Datum: fan axis, z = 0 on the plate that the housing stands on, mm. 30,000 a year.

- Job: hold a fan motor over its impeller and let the air out upward into a robot's body.
- Plate: centring ring 73.8 across, 1.2 high; screw points at (±35.6, ±23.1), for 2.9 tapping screws.
- Impeller: 68 across, z = 1 to 11.6, hub to 13; 22,000 rpm, 3.3 litres a second.
- Motor: mounting face at z = 17, 44 across, pilot 12 across and 2 deep, three M3 threads on a 30 circle, the first at 90°. Its bell, 41 across, turns in the open up to z = 37.5. Four wires leave at 150°.
- Cap of the robot: underside at z = 40.2. It may be pressed down by hand.
- Shell of the robot: comes down round the motor with an opening 50 across, at z = 33.8 to 36.
- Other leads, up to 1.4 thick, must pass round the motor about 27 to 35 from the axis and never touch the bell.
- Torque 0.015 N m, 0.03 peak.

The bell spins in the open, with wires beside it and a cap 2.7 mm above. So the housing does more than hold the motor: a slotted collar, 45 mm inside, rises round it to z = 39.9. The cap meets the collar before it can meet the bell, and the leads stay outside. A wider slot at 150° lets the motor's own wires out.

It is a drafted ABS cup, 78 mm across, with 1.8 mm walls and a 2 mm top. The motor centres in a 12.1 mm hole.

Six outlets lie in the top, outside the motor. Together they open about 840 mm², so 3.3 litres a second leave at roughly 4 m/s. The bridges between them are 7 mm wide.

Four combs stand on those bridges. Each has three slots, 1.6 mm wide and open at the top, so leads are pushed in by hand after the fan is fitted. Everything draws along the axis, without slides.

The part in build123d (millimetres):

```python
"""Fan housing. The plate that it stands on, z = 0 in the brief, lies at z = 30 here."""

import math
from build123d import *

Z_CAP = 72
COVER = 1.8
RIB = 1.6
DRAFT = 1
RIB_DRAFT = 0.6
PLAY = 0.1
WIDE_PLAY = 0.3
CLEAR_D = 3.2
LUG_D = 7.4
COMB_ANGLES = (0, 120, 240, 300)
COMB_SLOTS = (27.5, 31, 34.5)
COMB_GAP = 1.6
Z_COMB = 56.5
FAN_R, OUTLET_R, Z_FAN, Z_FAN_TOP, FAN_LUG_H = 39, 31.5, 30, 47, 2.5
FAN_LUGS = [(i * 35.6, j * 23.1) for i in (1, -1) for j in (1, -1)]
FAN_MOTOR_D, FAN_PILOT, FAN_PCD, FAN_LEAD_ANGLE = 44, 12, 30, 150


def tan(degrees):
    return math.tan(math.radians(degrees))


def polar(r, degrees, centre=(0, 0)):
    return (centre[0] + r * math.cos(math.radians(degrees)), centre[1] + r * math.sin(math.radians(degrees)))


FAN_SCREWS = [polar(FAN_PCD / 2, 90 + 120 * k) for k in range(3)]
UP = (Align.CENTER, Align.CENTER, Align.MIN)
CUT = Mode.SUBTRACT


def oblong(x0, x1, y0, y1, r=0):
    with BuildSketch() as s:
        with Locations(((x0 + x1) / 2, (y0 + y1) / 2)):
            Rectangle(x1 - x0, y1 - y0)
        if r:
            fillet(s.vertices(), r)
    return s.sketch


def annulus(r0, r1):
    with BuildSketch() as s:
        Circle(r1)
        if r0:
            Circle(r0, mode=CUT)
    return s.sketch


def strip(a, b, width):
    """A round-ended strip from point a to point b."""
    with BuildSketch() as s:
        SlotCenterPoint(((a[0] + b[0]) / 2, (a[1] + b[1]) / 2), b, width)
    return s.sketch


def spokes(r0, r1, width, count, start=0):
    with BuildSketch() as s:
        with PolarLocations((r0 + r1) / 2, count, start):
            Rectangle(r1 - r0, width)
    return s.sketch


def drafted(sketch, z0, z1, angle=DRAFT):
    """The sketch, true at z0, drawn to z1 and narrowing by the angle on its way."""
    way = (0, 0, math.copysign(1, z1 - z0))
    with BuildPart() as p:
        for face in sketch.faces():
            solid = Solid.extrude(face.moved(Pos(0, 0, z0)), (0, 0, z1 - z0))
            sides = [f for f in solid.faces() if abs(f.normal_at().Z) < 0.5]
            add(solid.draft(sides, Plane((0, 0, z0), z_dir=way), angle) if angle else solid)
    return p.part


def layer(sketch, z0, z1, mode=Mode.ADD):
    """Extrudes the sketch straight from z0 to z1 in the piece that is being built."""
    extrude(Pos(0, 0, z0) * sketch, z1 - z0, dir=(0, 0, 1), mode=mode)


def pegs(spots, root, tip, d, mode=Mode.ADD, angle=RIB_DRAFT):
    """Round bosses or cored holes, d across at the tip and wider toward the root."""
    height = abs(tip - root)
    with Locations([Location((x, y, root), (0 if tip > root else 180, 0, 0)) for x, y in spots]):
        if angle:
            Cone(d / 2 + height * tan(angle), d / 2, height, align=UP, mode=mode)
        else:
            Cylinder(d / 2, height, align=UP, mode=mode)


def holes(spots, z0, z1, d):
    pegs(spots, z0, z1, d, CUT, 0)


def comb(x0, slots, bottom, top, floor):
    """A wall from x0 outward with slots, open at the top, that leads are pushed into."""
    with BuildPart() as p:
        add(drafted(oblong(x0, slots[-1] + COMB_GAP / 2 + 1.5, -RIB / 2, RIB / 2), top, bottom, -RIB_DRAFT))
        for x in slots:
            add(drafted(oblong(x - COMB_GAP / 2, x + COMB_GAP / 2, -RIB, RIB), floor, top, -RIB_DRAFT), mode=CUT)
    return p.part


def fan_lugs():
    with BuildSketch() as s:
        for x, y in FAN_LUGS:
            add(strip((0.8 * x, 0.8 * y), (x, y), LUG_D))
    return s.sketch


with BuildPart() as p:
    add(drafted(annulus(0, FAN_R), Z_FAN, Z_FAN_TOP))
    layer(fan_lugs(), Z_FAN, Z_FAN + FAN_LUG_H)
    add(drafted(annulus(0, FAN_R - COVER), Z_FAN, Z_FAN_TOP - 2), mode=CUT)
    # Six outlets, and a slotted guard that keeps the leads and the cap off the motor's bell
    layer(annulus(OUTLET_R, FAN_R - COVER - 0.8) - spokes(25, FAN_R, 7, 6), Z_FAN_TOP - 2, Z_FAN_TOP, CUT)
    collar = annulus(FAN_MOTOR_D / 2 + 0.5, FAN_MOTOR_D / 2 + 0.5 + COVER) - spokes(15, 30, 4, 6, FAN_LEAD_ANGLE) - spokes(15, 30, 10, 1, FAN_LEAD_ANGLE)
    add(drafted(collar, Z_FAN_TOP, Z_CAP - COVER - WIDE_PLAY, RIB_DRAFT))
    with Locations([Rot(0, 0, angle) for angle in COMB_ANGLES]):
        add(comb(FAN_MOTOR_D / 2 + 1.5, COMB_SLOTS, Z_FAN_TOP, Z_COMB, Z_FAN_TOP + 1.5))
    holes([(0, 0)], Z_FAN_TOP - 2, Z_FAN_TOP, FAN_PILOT + PLAY)
    holes(FAN_SCREWS, Z_FAN_TOP - 2, Z_FAN_TOP, 3.4)
    holes(FAN_LUGS, Z_FAN, Z_FAN + FAN_LUG_H, CLEAR_D)

result = p.part
```
